Two cabinets travel separately and are joined on site. This piece is the second cabinet's end of the L1 power connection, and passes the current on to a filter inductor.

A tie bar from the first cabinet, 60 mm wide, laps its front. The tie bar's two 13.5 mm holes are at 0 and 40 mm, and its end is at 60 mm. At 85 mm an M12 bolt passes through a spacer, 40 mm across, and into an insulator 76 mm high behind. The tie bar's own insulator is at -240 mm. The cabinet's joint face is at -29 mm, and nothing may stand out beyond it in transport. Fitters can only work from the front.

Rate it for 903 A. Allow 80 kA peak, without credit for the fuse ahead; the next phase is 90 mm away. Ambient is 0 to 40 °C, and 100 are made yearly.

The splice is closed on site from the front, so this bar has the threads and the tie bar the plain holes. Two M12 threads, 40 mm apart, take the bolts without a nut behind.

Two bolts are there for stiffness as well. Between the insulators lie 325 mm, splice included. A fault pushes that length sideways with 2 x 10⁻⁷ x 80,000² / 0.09 x 0.325 = 4.6 kN, and on a single bolt the joint could pivot.

I saw the bar from 60 x 10 mm copper, 125 mm long, drill and tap it in a jig, and tin it. A 13.5 mm hole at 85 mm takes the insulator's bolt. Beside it 465 mm² remain, for 1.9 A/mm² at 903 A.

The bar starts 20 mm before the first thread. It therefore stays 9 mm inside the cabinet's joint face, and can't be knocked in transport.

The model, in FreeCAD:

```python
"""Inverter bar L1."""

import FreeCAD as App
import Part
from FreeCAD import Vector

WIDTH_A = 1626
CLEAR = {4: 4.5, 5: 5.5, 6: 6.6, 8: 9, 10: 11, 12: 13.5, 16: 17.5, 24: 26}  # ISO 273 medium holes
BAR_W = 60
BAR_T = 10
BAR_END = 20
BAR_NEXT = 40
POLE_PITCH = 110
SHORT_END = 16  # beyond a hole for M10; this bar has none
TIE_Y = WIDTH_A + 29
LIMB_PITCH = 230
FILTER_Y = 2010
LEAD_SIDE = 40


def poles(middle, pitch=POLE_PITCH):
    return [middle - pitch, middle, middle + pitch]


INVERTER_TAPS = poles(FILTER_Y - LEAD_SIDE, LIMB_PITCH)


def flat_bar(large, small=(), threads=()):
    """Bar 60 x 10 along x with holes for M12 and M10, and threads M12. A lap takes one bolt with a conical washer;
    the splice between the cabinets takes two, at 40 N m."""
    ends = [x + s * end for row, end in ((large, BAR_END), (small, SHORT_END), (threads, BAR_END)) for x in row for s in (-1, 1)]
    bar = Part.makeBox(max(ends) - min(ends), BAR_W, BAR_T, Vector(min(ends), -BAR_W / 2, 0))
    for row, d in ((large, CLEAR[12]), (small, CLEAR[10]), (threads, 12)):
        for x in row:
            bar = bar.cut(Part.makeCylinder(d / 2, BAR_T, Vector(x, 0, 0)))
    return bar


phase = 0

result = flat_bar([INVERTER_TAPS[phase] - TIE_Y], threads=[0, BAR_NEXT])
Part.show(result)
```
